The drone stands on two of these runners. Put the datum at the runner's middle.

Leg clamps with a 16.05 mm bore, 25 mm wide, grip it 80 mm to either side. A foam foot 110 mm long, with a 15 mm bore, is pushed on near each end. The middle of each foot must lie at least 180 mm from the datum, so that the machine doesn't tip. Standard plugs for 16 mm tube with walls of 1 to 2 mm close the ends.

A rough landing can put 400 N on one foot. The runner should be cheap to replace, and it lies in mud and spray. We use 200 a year.

Clamps and plugs call for 16 mm tube, so length and wall are left to settle. At 496 mm long, with each foot 2 mm in from the end, the feet are centred 191 mm out. That meets the 180 mm.

A foot then acts 98 mm beyond the edge of its clamp. 400 N makes 39 N m there. A wall of 1.5 mm brings that to 174 MPa, under the 240 MPa at which 6061 yields. With 1 mm it would be 237, with nothing in hand.

There are no holes. The clamps hold by grip and the foam by its 1 mm of stretch, so nothing weakens the tube at its most loaded place, and a spare is one saw length. It is left bare, as 6061 stands mud and spray fairly well and a spare is cheap.

The part in OpenSCAD (millimetres):

```openscad
// Skid. It runs along z from one end at z = 0, so the brief's datum, its middle, lies at z = 248.

$fn = 96;

SMALL_D = 16;
SKID_L = 496;
SKID_WALL = 1.5;
eps = 0.01;

module tube(d, wall, length) {
    difference() {
        cylinder(d = d, h = length);
        translate([0, 0, -eps])
            cylinder(d = d - 2 * wall, h = length + 2 * eps);
    }
}

tube(SMALL_D, SKID_WALL, SKID_L);
```
